Please design the open vessel of a laboratory furnace boat; we need 1,000 a year. It holds 50 mL or more to the brim, 100 g at most, and melts must not leak.

It lies loose in a furnace tube of 44 mm bore. Leave 1.5 mm free on each side at the rim and half the bore open to gas. Length is 130 mm at most, mass 38 g at most.

Take the middle of the rim's plane as datum, x along the tube. A pulling piece joins the outer face of the +x end over a round foot 8.6 mm across, centred 5 mm below the rim; that area must be flat. It pulls outward with 10 N, and the full vessel may be lifted level by it. The other end enters the furnace first.

Service is 1000 °C for a day, in vacuum or oxygen, with removal into air at 800 °C. Purity is 99.9% or better. Our glassblowers have no saw or mill for glass and can grind off only 0.5 mm.

Heat shock and purity point to clear fused quartz. A round bore and a glassblowing shop point to half of a stock tube: 40 × 2 mm leaves 1.9 mm beside the rim and fills 41% of the bore.

At 115 mm long it holds 56 mL and weighs about 33 g. A 3 mm wall would hold only 49 mL.

The tube is closed at both ends in the flame and annealed. As the glassblowers have no saw, it goes out to a quartz cutter, who slits it lengthwise with a wet diamond saw. The cut leaves the trough 0.3 mm too high, within the 0.5 mm that the shop can grind off; the other part comes out too low, so each tube gives one trough. The rim is then ground flat and fire-polished, with 0.6 mm radii against chipping. 

The leading end has a 5 mm outer radius to ride over the tube's mouth. The +x end has 7 mm, which leaves a flat 13 mm in radius about the axis; the foot reaches 9.3 mm. Inside corners are 3 and 5 mm, so the wall stays even.

If only the top 9.3 mm of the end wall carries the 10 N across the 36 mm opening, it sees 90 / 6.2 = 15 MPa. A level lift gives 1.3 × 57.5 / 5.7 = 13 MPa under the foot. The glass's strength is 48 MPa.

The part in CadQuery (millimetres):

```python
"""Trough. Origin in the middle of the rim's plane, ring end toward +x."""

import cadquery as cq

LENGTH = 115
TUBE_D = 40
WALL = 2
PLAIN_END_R = 5
RING_END_R = 7
RIM_EDGE_R = 0.6  # bevelled, then fire-polished

x_end = LENGTH / 2
tube_r = TUBE_D / 2
plain_inner_r = PLAIN_END_R - WALL
ring_inner_r = RING_END_R - WALL

trough = (
    cq.Workplane("XY")
    # outside, from the plain end to the ring end
    .moveTo(-x_end, 0)
    .lineTo(-x_end, -tube_r + PLAIN_END_R)
    .tangentArcPoint((PLAIN_END_R, -PLAIN_END_R))
    .lineTo(x_end - RING_END_R, -tube_r)
    .tangentArcPoint((RING_END_R, RING_END_R))
    .lineTo(x_end, 0)
    # inside, back to the plain end
    .lineTo(x_end - WALL, 0)
    .lineTo(x_end - WALL, -tube_r + RING_END_R)
    .tangentArcPoint((-ring_inner_r, -ring_inner_r))
    .lineTo(-x_end + PLAIN_END_R, -tube_r + WALL)
    .tangentArcPoint((-plain_inner_r, plain_inner_r))
    .lineTo(-x_end + WALL, 0)
    .close()
    .revolve(180, (0, 0, 0), (1, 0, 0))
)

result = trough.faces(">Z").edges().fillet(RIM_EDGE_R)
```
